- Panel on the front of an organ carrier, for the consignment details. At least 80 x 80 mm must stay visible.
- Datum: the front face's centreline and the carrier's underside.
- A level strap, 45 mm wide, runs round the carrier from 42 to 87 mm up. The panel is held by this strap alone.
- Two upright straps pass in front of the carrier and are taken off at every delivery. Their inner edges are 50.5 mm either side of the centreline, and they must not catch the panel.
- The lid's joint is 266 mm up and must stay free.
- Wiped down after each trip; sun and showers.
- One to a carrier, 60 a year.

Only its foot is held, so the panel has to stand flat by itself. I choose a stiffened white cloth 1.5 mm thick, which can be sewn like the strap and wiped clean.

It is 90 mm wide, 5.5 mm short of the upright straps on each side. A width of 100 mm would leave only 0.5 mm. That is too little: the straps are laid by hand and nothing guides them sideways, so they could ride over the panel's free edges and catch them. The narrower panel still shows 90 x 90 mm. The height is 110 mm: 20 mm goes behind the level strap for the seam and 90 mm shows above it. The top edge then lies 177 mm up, well below the lid's joint.

Hot cutting seals the edges as it cuts, so they need no hem that the straps could catch. The corners are rounded to 2 mm so that they don't lift.

CAD program (OpenSCAD, mm):

```openscad
// Label, drawn lying flat: y is up and z points away from the carrier. The origin is the middle of its back, on the front face's centreline and 122 mm above the carrier's underside.

$fn = 96;

STRAP_W = 45; // two straps tie the carrier down and stay on the aircraft
STRAP_T = 1.5;
STRAP_X = 73;
LABEL_H = 90; // a stiffened cloth panel between the straps, its foot sewn behind the band
LABEL_LAP = 20;
LABEL_GAP = 5.5; // to the strap on each side, as these are laid by hand

module rounded_square(width, depth, radius) {
    offset(r = radius)
        square([width - 2 * radius, depth - 2 * radius], center = true);
}

linear_extrude(height = STRAP_T)
    rounded_square(2 * STRAP_X - STRAP_W - 2 * LABEL_GAP, LABEL_H + LABEL_LAP, 2);
```
